This is the outer half of a walking toy's left leg, 100,000 a year, closed by a child with two 2 mm screws driven from the inner half. Taking the hip pin's axis on the seam as datum, the screws lie 3 mm ahead and 36.5 below, and 11.5 behind and 6 below. They are 6 mm long. In the inner half their heads sit 3 mm from the seam at the lower place and 4.2 at the upper, in towers that end 1.72 and 3 mm from it. The lower one also holds the foot, by an upright eye 3.6 mm thick with a 4.6 mm hole; the foot's spine, 8.8 mm wide and 7.2 high, lies in a channel between the halves, with its top 40.2 below the datum. The foot's rear bar, 8.4 mm wide and 4.4 high at the spine, runs outward through the heel, with its middle 12.6 behind and its top 43 below. The hip pin ends 2.2 mm outside the seam, and the inner half's sleeve round it, 7.4 mm across, ends 2 mm outside. A rear post slides between points 17.4 behind and 1.9 above, and 24.6 behind and 4.1 above. Both carry screws with 6.4 mm flanges, driven from outside. A press-on cover then hides them, with 2 mm pegs 5.4 behind and 6 below, and 24.5 behind and 3.4 below. Hands may push 20 N on the foot.

Two things shape this half: the foot must not work loose, and both pivot screws must be reachable after the leg is shut. It is an ABS shell with walls of about 1.2 mm, moulded in a plain two-part mould that opens square to the seam. The room inside runs on into the hoof's rim, the claw, the tendon behind the knee and both heel pins. Left solid, they would be over 3 mm thick, and would show sink marks and slow the cycle. For the same reason the ankle screw's hole runs on to 6.4 mm past the seam, where about 1.2 mm is left between its end and the outside, though the screw itself reaches only 3. The ankle boss still stays 2.2 mm thick round its hole and about 3 at its root, because the eye needs the whole shoulder, so a faint sink mark may show there.

At the ankle a 4.4 mm boss passes into the foot's eye. Round it a shoulder stands 1.72 mm from the seam, less than half the eye's 3.6 mm, so the screw squeezes the eye. The boss reaches only 1.4 mm past the seam and leaves that squeeze to the shoulder. The upper boss reaches 3 mm past the seam.

The thigh is a flat floor 3.4 mm above the seam, as a seat for the cover. A 7 mm hole and a 7 mm slot in it pass the flanged screws. The peg holes have crush ribs, so that the cover holds by pressing and comes off for service. Knee disc, calf and toe grooves are decoration.

The model, in build123d:

```python
"""Left leg outer. x runs back from the hip pin's axis, y up from a line 48 mm below it, and z outward from the seam."""

import math
from functools import cache
from build123d import *

WALL = 1.2
DRAFT = 1.2
CORE_DRAFT = 0.7  # on bosses, bores and ribs
CRUSH, RIB_H = 0.1, 0.22  # crush ribs bite so deep on each side, and stand so high
PEG_D, PEG_L, PEG_BOSS_D = 2, 2.8, 4.4
PILOT_D = 1.6
SHORT_SCREW_L = 6
TOWER_D = 6.4
BOSS_D = 4.2
HIP = 48  # hip pin's axis above y = 0
PITCH = 29.5  # the hull points so far down
THROW = 6.4  # crank pin from the crank axis
REAR = (21, 3)  # rear shaft behind and above the crank axis
REAR_THROW, REAR_LAG = 3, 21
MODULE = 0.5
CRANK_TEETH = 38
IDLER_TEETH = 14
LEG = [(-6.6, 48, 0.5), (-5.2, 53.6, 0.6), (10, 57.2, 60), (33.5, 59, 0.8), (33.5, 46.5, 1), (21, 37.4, 1), (14, 37.2), (15, 30), (15, 24), (11.5, 15), (9.4, 11),
       (9.4, 1), (-21.5, 1), (-21.5, 7.4, 2), (-18.5, 11.4, 3), (-9.4, 19, 4), (-6, 33.5), (-6, 37.5), (-4.9, 39), (-4.9, 46.5)]
LEG_OUTER_H = 6.5
THIGH_H = 3.4
ARMOUR_SEAT = [(-12, 34.4), (-2.5, 34.6), (13, 37.1), (24, 36.6), (40, 36.6), (40, 65), (-12, 65)]
KNEECAP = [(20.4, -9.3, -4, 4.6, 0.5, 0.2), (21.2, -10.6, -4, 4.9, 1.2, 0.2), (31, -11.6, -3, 5.4, 2.9, 0.2), (33.4, -6.4, -3, 5.7, 0.3, 0.2)]
KNEE_AT, KNEE_D, KNEE_H, KNEE_DIMPLE_D = (9.6, 30.6), 11.4, 10, 5.2
CALF_OUTER = [(-6.8, 17.2), (5, 21.6), (9, 27.5), (16.6, 29.5), (19, 22.4), (13.4, 15.4), (13, 11)]
CALF_OUTER_H = 7.4
TENDON = [(10, 36), (16.2, 36), (18.4, 31), (19, 24), (16, 17), (14.2, 13.4), (10, 13.4)]
TENDON_H, TENDON_RIBS = 4.2, [(16.4, 34.6), (17.3, 32.6), (18, 30.5), (18.3, 28.4)]
HEEL_PINS = [((18.2, 23), 5.2, 5.4), ((11, 8.6), 4.4, 6.6)]  # place, across, high
HEEL_TAB = [(12, 12.4), (17, 12.4), (17, 13.7), (12, 13.7)]
INSTEP_GROOVE = (19, 1.7, 0.4)  # up to, half width, deep
BELL_OUTER = [(3, -15.6, 10, 12.3, 13, 11), (7.5, -13.8, 9.9, 10.5, 12, 10), (12, -11, 9.6, 8.1, 10, 9), (16.5, -7.5, 9, 5.8, 8, 7)]
HOOF_OUTER = [(0.8, -18, 11, 14.5, 13, 13), (3, -17.6, 10.8, 14.1, 13, 13), (5.2, -15.8, 10.4, 12.2, 12, 12)]
TOE_GROOVES = [-8.5, -4, 0.5, 4.5]
CLAW = [(0.7, -18.8, -12, 13.8, 4.6, 0.3), (4.4, -17, -12, 11.6, 3.6, 0.3)]
CLAW_ROOM = [(1.9, -16.9, -13, 11.4, 3.1, 0.2), (3.2, -16.2, -13, 10.4, 2.4, 0.2)]  # follows the claw's slopes, about a wall inside them
ANKLE_AT, THIGH_SCREW_AT, EYE_FACE = (-3, 11.5), (11.5, 42), 1.72  # the ankle screw squeezes the foot's eye between two shoulders
LEG_SCREWS = [(ANKLE_AT, 1.4, EYE_FACE, 3), (THIGH_SCREW_AT, 3, 3, 4.2)]  # place; past the seam: end of the boss, foot of the tower, seat
ANKLE_HOLE_END = 6.4  # about a wall short of the outside
SPINE_CHANNEL, SPINE_CHANNEL_H = [(-26, -3), (16, -3), (16, 6.1), (9, 6.1), (0, 7.9), (-26, 7.9)], 4.6
HEEL_NOTCH = [(8.2, -3), (16, -3), (16, 5.3), (9.6, 5.3), (8.2, 3.9)]  # for the rear bar
ACCESS_D = 7
SLOT_RUN_OUT = 3.2  # past the post's travel, at each end
ARMOUR_PEGS = [(5.4, 42), (24.5, 44.6)]
CUT = Mode.SUBTRACT
THROUGH = 40


def slope(degrees):
    return math.tan(math.radians(degrees))


def polar(radius, degrees, origin=(0, 0)):
    return origin[0] + radius * math.cos(math.radians(degrees)), origin[1] + radius * math.sin(math.radians(degrees))


def bearing(start, end):
    return math.degrees(math.atan2(end[1] - start[1], end[0] - start[0]))


def box(x0, x1, y0, y1):
    return [(x0, y0), (x1, y0), (x1, y1), (x0, y1)]


def outline(corners, inset=0.0, z=0.0):
    """The closed wire through the corners, moved in by inset."""
    spots = [Vector(c[0], c[1], z) for c in corners]
    count = len(spots)
    hand = math.copysign(1, sum(spots[k - 1].cross(spots[k]).Z for k in range(count)))
    bends = []
    for k, corner in enumerate(corners):
        come, go = (spots[k] - spots[k - 1]).normalized(), (spots[(k + 1) % count] - spots[k]).normalized()
        turn = math.atan2(come.cross(go).Z, come.dot(go))
        inward = Vector(0, 0, hand).cross(come + go).normalized()
        tip = spots[k] + inward * (inset / math.cos(turn / 2))
        if len(corner) == 2:
            bends.append([tip])
            continue
        convex = math.copysign(1, turn * hand)
        radius = max(corner[2] - convex * inset, 0.2)
        reach = radius * abs(math.tan(turn / 2))
        bends.append([tip - come * reach, tip + inward * (convex * radius * (1 / math.cos(turn / 2) - 1)), tip + go * reach])
    edges = []
    for k, bend in enumerate(bends):
        edges += [Edge.make_three_point_arc(*bend)] if len(bend) == 3 else []
        edges.append(Edge.make_line(bend[-1], bends[(k + 1) % count][0]))
    return Wire(edges)


def ruled_loft(wires):
    """Straight from wire to wire, with true planes wherever a side is flat."""
    faces = []
    for face in Solid.make_loft(wires, ruled=True).faces():
        corners = [Vector(v) for v in face.vertices()]
        if face.geom_type == GeomType.BSPLINE and len(corners) == 4:
            corners = [face.position_at(*uv) for uv in ((0, 0), (1, 0), (1, 1), (0, 1))]
            normal = (corners[2] - corners[0]).cross(corners[3] - corners[1]).normalized()
            if all(abs((face.position_at(*uv) - corners[0]).dot(normal)) < 1e-8 for uv in ((1, 0), (0.5, 0), (0.5, 1), (0, 0.5), (1, 0.5))):
                face = Face(Wire.make_polygon(corners))
        faces.append(face)
    return Solid(Shell(faces)).fix()


def pad(corners, top, edge=0.0, inset=0.0, base=0.0, draft=DRAFT):
    """A drafted prism that narrows from base to top (either may be the higher), with a bevel of edge round its top."""
    way, high = math.copysign(1, top - base), abs(top - base)
    lean = (high - edge) * slope(draft)
    levels = [(inset, base), (inset + lean, top - way * edge)] + ([(inset + lean + edge, top)] if edge else [])
    return ruled_loft([outline(corners, *level) for level in levels])


def block(x0, x1, y0, y1, top, edge=0.0, **how):
    return pad(box(x0, x1, y0, y1), top, edge, **how)


def sunk(corners, floor, grow=0.0):
    """A prism that widens upward from floor: a recess in the outside, or a rib that hangs in the inside."""
    return pad(corners, floor + THROUGH, inset=-grow, base=floor, draft=-CORE_DRAFT)


def turned(profile, at=(0, 0)):
    """The profile (radius, z), revolved about an upright axis."""
    return Solid.revolve(Face(Wire.make_polygon([(at[0] + r, at[1], z) for r, z in profile])), 360, Axis((*at, 0), (0, 0, 1)))


def post(at, d, top, edge=0.0, base=0.0, draft=DRAFT):
    """A round pad."""
    way = math.copysign(1, top - base)
    r = d / 2 - (abs(top - base) - edge) * slope(draft)
    return turned([(0, base), (d / 2, base), (r, top - way * edge), *([(r - edge, top)] if edge else []), (0, top)], at)


def tower(at, d, floor=0.0):
    """A round that widens upward from floor: a boss that hangs in the inside, or a pocket in the outside."""
    return post(at, d, floor + THROUGH, base=floor, draft=-CORE_DRAFT)


def bore(at, d, z0, z1):
    return post(at, d, z1, base=z0, draft=0)


def peg_hole(at, base=0.0, depth=PEG_L + 0.3, d=PEG_D, ribs=4):
    """The peg touches only sharp ribs, and crushes them. Their width, not the interference, sets the load: 25 N to press, 14 to 21 MPa in the boss."""
    tip = d / 2 - CRUSH
    root, step = tip + RIB_H, 360 / ribs
    half = math.degrees(RIB_H * slope(30) / root)
    corners = [polar(r, k * step + turn, at) for k in range(ribs) for r, turn in ((root, -half), (tip, 0), (root, half), (root, step / 2))]
    return pad(corners, base + depth, base=base, draft=0)


def section(y, x0, x1, high, r0, r1, shear, round_corners, base):
    """An arch across y, with drafted sides; shear leans it, so that a body's ends have draft too."""
    def spot(x, z):
        return Vector(x, y + shear * z, base + z)

    def side(x, r, way):
        knee = high - min(r, 0.88 * high)
        foot, start, end = spot(x, 0), spot(x + way * knee * slope(DRAFT), knee), spot(x + way * (high * slope(DRAFT) + r), high)
        tip = spot(x + way * high * slope(DRAFT), high)
        corner = Edge.make_bezier(start, start + (tip - start) * 0.56, end + (tip - end) * 0.56, end) if round_corners else Edge.make_line(start, end)
        return foot, end, [Edge.make_line(foot, start), corner]

    spare = min(1, (x1 - x0 - 2 * high * slope(DRAFT) - 0.1) / (r0 + r1))
    (a, b, left), (c, d, right) = side(x0, r0 * spare, 1), side(x1, r1 * spare, -1)
    return Wire([*left, Edge.make_line(b, d), *right[::-1], Edge.make_line(c, a)])


def swell(rows, inset=0.0, ends=None, round_corners=True, ruled=False, base=0.0):
    """A body along y through rows. inset gives the room inside it; ends moves its two ends in (by inset, if left out)."""
    first, last = ends or (inset, inset)
    wires = []
    for k, (y, x0, x1, high, r0, r1) in enumerate(rows):
        end = (k == 0) - (k == len(rows) - 1)
        y += {1: first, 0: 0, -1: -last}[end]
        wires.append(section(y, x0 + inset, x1 - inset, high - inset - base, max(r0 - 0.6 * inset, 0.2), max(r1 - 0.6 * inset, 0.2), end * slope(DRAFT), round_corners, base))
    return ruled_loft(wires) if ruled or len(rows) == 2 else Solid.make_loft(wires)


def ridge(rows, inset=0.0, ends=None, base=0.0):
    """A faceted body along y through rows."""
    return swell(rows, inset, ends, False, True, base)


def spot(at, degrees=0.0):
    return Location((*at, 0), (0, 0, degrees))


def centres(*teeth):
    return MODULE * sum(teeth) / 2


def apex(a, to_a, b, to_b):
    """The point at these distances from a and b, on the left of the way from a to b."""
    span = math.dist(a, b)
    return polar(to_a, bearing(a, b) + math.degrees(math.acos((to_a**2 + span**2 - to_b**2) / (2 * to_a * span))), a)


def meshing(at, teeth, mate_at, mate_teeth, mate_turn):
    """The turn at which a gear's teeth lie in the gaps of its mate."""
    line = bearing(mate_at, at)
    return line + 180 + (180 + (line - mate_turn) * mate_teeth) / teeth


CRANK_AT = (0, 0)
REAR_AT = polar(math.hypot(*REAR), bearing(CRANK_AT, REAR) - PITCH)
IDLER_AT = apex(CRANK_AT, centres(CRANK_TEETH, IDLER_TEETH), REAR_AT, centres(CRANK_TEETH, IDLER_TEETH))
CRANK_TURN = -PITCH  # the left pin points straight back
IDLER_TURN = meshing(IDLER_AT, IDLER_TEETH, CRANK_AT, CRANK_TEETH, CRANK_TURN)
REAR_TURN = CRANK_TURN - REAR_LAG  # to the nearest tooth
REAR_TURN += math.remainder(meshing(REAR_AT, CRANK_TEETH, IDLER_AT, IDLER_TEETH, IDLER_TURN) - REAR_TURN, 360 / CRANK_TEETH)
POSTS = [polar(side * REAR_THROW, REAR_TURN + PITCH, REAR) for side in (1, -1)]
SLOT_ENDS = [(y - side * THROW, HIP + z) for side, (y, z) in zip((1, -1), POSTS)]
SLOT_SLANT = bearing(*SLOT_ENDS)


def slot(d, floor=0.0):
    """The guide for the rear post, or the rim or opening round it."""
    r, length = d / 2, math.dist(*SLOT_ENDS) + SLOT_RUN_OUT
    corners = [(x, y, r - 0.01) for x, y in box(-r - SLOT_RUN_OUT, length + r, -r, r)]
    return spot(SLOT_ENDS[0], SLOT_SLANT) * sunk(corners, floor)


def leg_skin(high, calf, calf_high, bell, hoof):
    with BuildPart() as skin:
        add(pad(LEG, high, 0.4))
        add([ridge(KNEECAP), pad(calf, calf_high, 0.5), pad(TENDON, TENDON_H, 0.4), pad(HEEL_TAB, 5.6)])
        add([post(at, 1.9, TENDON_H + 0.5, 0.3) for at in TENDON_RIBS])
        for at, d, top in HEEL_PINS:
            add(post(at, d, top, 0.3))
            add(tower(at, d - 2, top - 0.5), mode=CUT)
        add(swell(bell))
        add(swell(hoof, 0.35, ends=(0.15, 0.15)))
        add(swell(hoof) - [sunk(box(x - 0.4, x + 0.4, 0, 6), 0) for x in TOE_GROOVES])
        top, half, deep = INSTEP_GROOVE
        add(block(-25, -5, SPINE_CHANNEL[-1][1] - 1, top, half) - pad(LEG, high, inset=deep, draft=-CORE_DRAFT), mode=CUT)
    return skin.part


def leg_room(high, calf, calf_high, bell, hoof):
    with BuildPart() as room:
        add(pad([corner[:2] for corner in LEG], high - WALL, inset=WALL))
        add([pad(calf, min(calf_high, high + 0.9) - WALL, inset=WALL + 0.2), swell(bell, WALL + 0.1, ends=(-0.5, 1)), ridge(KNEECAP[1:3], WALL, ends=(0.6, 0.4))])
        add([swell(hoof, WALL + 0.1, ends=(WALL, 1)), pad(TENDON, TENDON_H - WALL, inset=WALL), *[post(at, d - 2 * WALL, top) for at, d, top in HEEL_PINS]])
        add(sunk(HEEL_NOTCH, SPINE_CHANNEL_H - 0.5, WALL), mode=CUT)
        add([tower(at, d - 2 + 2 * WALL, top - 0.5 - WALL) for at, d, top in HEEL_PINS], mode=CUT)  # a wall under and round each pin's dimple
    return room.part


@cache
def leg_outer():
    """The shell under the armour, with openings for the two pivot screws."""
    with BuildPart() as room:
        add(leg_room(LEG_OUTER_H, CALF_OUTER, CALF_OUTER_H, BELL_OUTER, HOOF_OUTER))
        add([post(KNEE_AT, KNEE_D - 3 * WALL, KNEE_H - 0.8 - WALL), ridge(CLAW_ROOM)])
        add(sunk(ARMOUR_SEAT, THIGH_H - WALL, WALL), mode=CUT)
        add([tower(at, PEG_BOSS_D, 0.3) for at in ARMOUR_PEGS], mode=CUT)
        add([tower(ANKLE_AT, BOSS_D + 0.2), tower(THIGH_SCREW_AT, BOSS_D + 0.2), tower(ANKLE_AT, TOWER_D - 0.4, EYE_FACE)], mode=CUT)
    with BuildPart() as shell:
        add(leg_skin(LEG_OUTER_H, CALF_OUTER, CALF_OUTER_H, BELL_OUTER, HOOF_OUTER))
        add([post(KNEE_AT, KNEE_D + 0.4, KNEE_H, 0.9), ridge(CLAW)])
        add([tower(KNEE_AT, KNEE_DIMPLE_D, KNEE_H - 0.8), sunk(ARMOUR_SEAT, THIGH_H)], mode=CUT)
        add([room.part, pad(SPINE_CHANNEL, SPINE_CHANNEL_H), pad(HEEL_NOTCH, 15, draft=-CORE_DRAFT, inset=0.1)], mode=CUT)
        add([tower((0, HIP), ACCESS_D), slot(ACCESS_D)], mode=CUT)
        add([peg_hole(at, THIGH_H, -THIGH_H) for at in ARMOUR_PEGS], mode=CUT)
        for at, reach, _, seat in LEG_SCREWS:
            add(post(at, BOSS_D + 0.2, -reach, 0.3, draft=CORE_DRAFT))
            add(bore(at, PILOT_D, -reach, SHORT_SCREW_L + 0.6 - seat), mode=CUT)
        add(post(ANKLE_AT, PILOT_D - 0.1, ANKLE_HOLE_END, draft=CORE_DRAFT), mode=CUT)  # past the screw's tip, to core the boss's root
    return shell.part


result = leg_outer()
```
